Needed 30,000 times a year: the small gear of a servo's first compound gear, which turns freely at up to 2,530 rpm on a fixed, hardened 1.18 mm pin and carries about 11 mN m at stall. Measured up from the deck it stands on, a plastic wheel is moulded round it from 0.2 to 1.2 mm and brings the torque; a brass wheel of 33 teeth, module 0.3, 20 degrees, shift -0.45, at 6.3 mm centres takes it between 1.55 and 2.75 mm; another gear on the same pin rests on its top at 3.1 mm and turns at a different speed. The train is greased.

At up to 2,530 rpm on a plain pin, wear in the bore decides the material: hard-drawn phosphor bronze on hardened steel, reamed to 1.2 H7 and greased.

The centre distance leaves nine teeth. A shift of +0.45 nearly clears them of undercut and leaves 0.51 mm of metal between root and bore. The tooth force is about 11 / 1.35 = 8 N.

One run of teeth, from 0.2 to 2.9 mm, does two jobs. Its lower end keys the plastic wheel, and its upper end drives the brass one, so no separate seat is needed.

Both ends have a collar of 1.8 mm diameter, 0.2 mm high. They carry the thrust on a small radius and keep the tooth ends from rubbing on the deck and on the gear above. They are smaller than the 2.22 mm root diameter, so the hob passes over them. The blank is turned from bar, reamed, hobbed and tumbled.

The model, in CadQuery:

```python
"""First pinion."""

import math

import cadquery as cq

TOP_SEAM = 16
DECK_TOP = TOP_SEAM
PRESSURE_ANGLE = 20

MODULE = 0.3
TEETH = 9
SHIFT = 0.45
BREAK = 0.1
LEVEL_GAP = 0.35
THRUST_D = 1.8
THRUST_H = 0.2
WHEEL_1_T = 1
WHEEL_2_T = 1.2
WHEEL_1_Z = DECK_TOP + THRUST_H
WHEEL_2_Z = WHEEL_1_Z + WHEEL_1_T + LEVEL_GAP
WHEEL_4_Z = WHEEL_2_Z + WHEEL_2_T + LEVEL_GAP
PIN_BORE = 1.2

tip_r = MODULE * (TEETH / 2 + 1 + SHIFT)
root_r = MODULE * (TEETH / 2 - 1.25 + SHIFT)


def tooth_gap(low, high):
    """One involute gap of the spur gear, centred on +X."""
    angle = math.radians(PRESSURE_ANGLE)
    base_r = MODULE * TEETH / 2 * math.cos(angle)
    half_tooth = (math.pi / 2 + 2 * SHIFT * math.tan(angle)) / TEETH + math.tan(angle) - angle

    def flank(r, side, out=1):
        roll = math.acos(min(base_r / r, 1))
        turn = side * (math.pi / TEETH - half_tooth + math.tan(roll) - roll)
        return out * r * math.cos(turn), out * r * math.sin(turn)

    start_r, end_r = base_r, tip_r + 0.02 * MODULE
    mid_r = (start_r + end_r) / 2
    return (
        cq.Workplane("XY", origin=(0, 0, low))
        .moveTo(*flank(root_r, 1))
        .lineTo(*flank(start_r, 1))
        .threePointArc(flank(mid_r, 1), flank(end_r, 1))
        .lineTo(*flank(end_r, 1, 1.15))
        .lineTo(*flank(end_r, -1, 1.15))
        .lineTo(*flank(end_r, -1))
        .threePointArc(flank(mid_r, -1), flank(start_r, -1))
        .lineTo(*flank(root_r, -1))
        .threePointArc((root_r, 0), flank(root_r, 1))
        .close()
        .extrude(high - low)
    )


height = WHEEL_4_Z - DECK_TOP
low, high = THRUST_H, height - THRUST_H
r = PIN_BORE / 2

# the half section of the blank, from (radius, z) points
profile = [
    (r, BREAK),
    (r + BREAK, 0),
    (THRUST_D / 2, 0),
    (THRUST_D / 2, low),
    (tip_r - BREAK, low),
    (tip_r, low + BREAK),
    (tip_r, high - BREAK),
    (tip_r - BREAK, high),
    (THRUST_D / 2, high),
    (THRUST_D / 2, height),
    (r + BREAK, height),
    (r, height - BREAK),
]
pinion = cq.Workplane("XZ").polyline(profile).close().revolve(360, (0, 0, 0), (0, 1, 0))

# a tooth stands on +X
gap = tooth_gap(low, high)
for i in range(TEETH):
    pinion = pinion.cut(gap.rotate((0, 0, 0), (0, 0, 1), (i + 0.5) * 360 / TEETH))

result = pinion
```
